We need the front bumper rail for a 20 kg sidewalk robot. It should shield at least 270 mm of the width and meet shins and lamp posts with nothing sharp.

A bracket with two upright cheeks carries it. The cheeks' outer faces are at x = ±26 from the centre line. They reach from 43 below to 31 above the datum height, and their front edges will be cut to suit your part. Infill plates will be welded in near the ends, and a small apron below. The front tyres' inner faces are at x = ±188, so keep within ±175. The body's lower edge is 52 above the datum.

Design for a 400 N knock from the front, anywhere along the width. It lives outdoors. The rate is 150 a year.

A closed loop of round tube has no ends or edges to catch a leg, and it gives the cheeks two rails to hold. I bend it from S235 tube, 17.46 outside with a 1.5 wall, which welds readily to the bracket and plates; it is powder coated after welding.

The rails lie 26 above and below the datum, within the cheeks' reach. Straights of 234 and end bends of radius 26 make the loop 303 wide and 69 high, clear of tyres and body.

The worst knock is at the far end, 117 beyond a cheek: 400 N × 117 mm = 46.8 N m. One rail alone would see 169 MPa, below the 235 MPa yield. The tube's ends meet in the middle of the lower rail with a 0.6 gap for the weld, between the cheeks. That bending dies away from the near cheek to the far one, so half of it, 23.4 N m, reaches the weld: 85 MPa if one rail took it alone. The weld must therefore go through the full 1.5 wall, all round.

The model, in FreeCAD:

```python
"""Bumper."""

import FreeCAD as App
import Part
from FreeCAD import Vector

TUBE_D, TUBE_WALL, LOOP_R, LOOP_GAP = 17.462, 1.5, 26, 0.6  # 11/16 inch tube
BUMPER_STRAIGHT = 234
X = Vector(1, 0, 0)


def section(x, z):
    """The ring section of the tube, square to X."""
    centre = Vector(x, 0, z)
    outer = Part.Wire(Part.makeCircle(TUBE_D / 2, centre, X))
    inner = Part.Wire(Part.makeCircle(TUBE_D / 2 - TUBE_WALL, centre, X))
    return Part.makeFace([outer, inner], "Part::FaceMakerBullseye")


def tube_loop(straight):
    """A flat loop of tube."""
    half = straight / 2  # the ends butt in the middle of the lower rail
    lower = Vector(half - LOOP_GAP / 2, 0, 0)
    axis = Vector(0, -1, 0)
    lower_right = section(LOOP_GAP / 2, -LOOP_R).extrude(lower)
    right_bend = section(half, -LOOP_R).revolve(Vector(half, 0, 0), axis, 180)
    upper = section(-half, LOOP_R).extrude(Vector(straight, 0, 0))
    left_bend = section(-half, LOOP_R).revolve(Vector(-half, 0, 0), axis, 180)
    lower_left = section(-half, -LOOP_R).extrude(lower)
    return lower_right.multiFuse([right_bend, upper, left_bend, lower_left])


def make_bumper():
    return tube_loop(BUMPER_STRAIGHT)


result = make_bumper()
Part.show(result)
```
